This plate carries one end of a toy car's unpowered front axle and closes the body beside the battery tray. One design serves left and right: 40,000 a year.

Take the axle's centre as datum, y to the rear, z up. The floor is at z -17. The deck is 2 mm thick with its middle at z 5.5. Your inner face bears on its edge between y -18 and 18; beyond both points the deck runs on outward past you, and you may lap it by up to 5.3 mm. A 2 mm screw goes into the deck's edge at y 0.

The Ø2 axle is fitted after you, from below, with both its ends free. A bush with a Ø4.2 shank is then pushed in from outside to hold it; it must not escape. Each wheel carries about 0.26 N. A switch lever swings over you at y -19, and its underside comes down to z 14.3. Indoor use, handled by children.

Everything here lies in one plane, so a laser-cut plate of 2 mm plywood does it, and flipping it over makes the other side.

Each end has a fork 2.1 mm high that laps the deck by 5.3 mm. The forks carry the height; the one screw, in a 2.2 mm hole, only keeps the plate from coming off sideways.

The axle comes up through a gate 2.3 mm wide, cut from the lower edge to a 4 mm hole. The bush is 0.2 mm tight in that hole and far too wide for the gate, so it locks the axle in. Between bush hole and screw hole 2.4 mm of wood remains.

The top edge falls toward the front and passes y -19 at about z 13.9, just under the lever. Behind, it rises to z 25. A triangular window shows part of the cells. The lower corners have a 3 mm radius, since hands meet them.

The part in build123d (millimetres):

```python
"""Front side, drawn flat: x is the brief's y, and y is the height above the floor, so the axle's centre lies at (0, 17)."""

from build123d import *

PLY = 2  # every plate is 2 mm basswood plywood
SLOT = PLY + 0.1  # each slot takes one sheet; PLY is set to the thickness measured on the batch
END_PLAY = 0.1  # at each end of the wheel bay
CORNER = 0.5  # corners that hands meet
LEAD_IN = 0.3
AXLE_Z = 17
DECK_TOP = 23.5
DECK_MID = DECK_TOP - PLY / 2
SIDE_BOTTOM = 13
SIDE_CORNER = 3
SIDE_LAP = 5.3  # each end of a side plate forks over the chassis
SCREW_CLEAR = 2.2
FRONT_BAY = 18  # half the length of a wheel bay
DECK_FRONT = -FRONT_BAY - SIDE_LAP
FRONT_SCREW_Y = (0,)  # behind the wheel, which is pulled off to reach it
BUSH_HOLE, AXLE_GATE = 4, 2.3  # the axle comes up through the gate, and its bush then locks it in the hole
FRONT_SIDE_TOP = [(-DECK_FRONT, 42), (12, 42), (-2.9, 34.3), (-5.4, 37.8), (DECK_FRONT, 28.7)]
FRONT_WINDOW = [(14.3, 26.5, 1), (14.3, 37.5, 1), (-7.7, 26.5, 1)]


def rounded(corners, radius=CORNER):
    """A polygon with round corners: (u, v) takes the common radius, (u, v, r) its own."""
    points = [c[:2] for c in corners]
    if sum(a[0] * b[1] - b[0] * a[1] for a, b in zip(points, points[1:] + points[:1])) < 0:
        points.reverse()
    with BuildSketch() as shape:
        Polygon(*points, align=None)
        for u, v, *own in corners:
            if r := own[0] if own else radius:
                fillet(shape.vertices().sort_by_distance((u, v, 0))[0], r)
    return shape.sketch


def mouth(width):
    """The lead-in of an open slot, about the middle of its mouth."""
    with BuildSketch() as cut:
        RegularPolygon(width / 2 + LEAD_IN, 4)
    return cut.sketch


def side_cuts(axle_y, bay, screw_y):
    """What both side plates have: a fork at each end, the screw holes, and the bush's hole with its gate."""
    with BuildSketch() as cuts:
        with Locations((axle_y, DECK_MID)):
            with GridLocations(2 * (bay + SIDE_LAP - END_PLAY), 0, 2, 1):
                Rectangle(2 * SIDE_LAP, SLOT)
            with GridLocations(2 * (bay + SIDE_LAP), 0, 2, 1):
                add(mouth(SLOT))
        with Locations(*[(y, DECK_MID) for y in screw_y]):
            Circle(SCREW_CLEAR / 2)
        with Locations((axle_y, AXLE_Z)):
            Circle(BUSH_HOLE / 2)
        with Locations((axle_y, SIDE_BOTTOM)):
            Rectangle(AXLE_GATE, 2 * (AXLE_Z - SIDE_BOTTOM))
            add(mouth(AXLE_GATE))
    return cuts.sketch


with BuildPart() as side:
    with BuildSketch():
        add(rounded([(DECK_FRONT, SIDE_BOTTOM, SIDE_CORNER), (-DECK_FRONT, SIDE_BOTTOM, SIDE_CORNER), *FRONT_SIDE_TOP]))
        add(rounded(FRONT_WINDOW), mode=Mode.SUBTRACT)
        add(side_cuts(0, FRONT_BAY, FRONT_SCREW_Y), mode=Mode.SUBTRACT)
    extrude(amount=PLY)

result = side.part
```
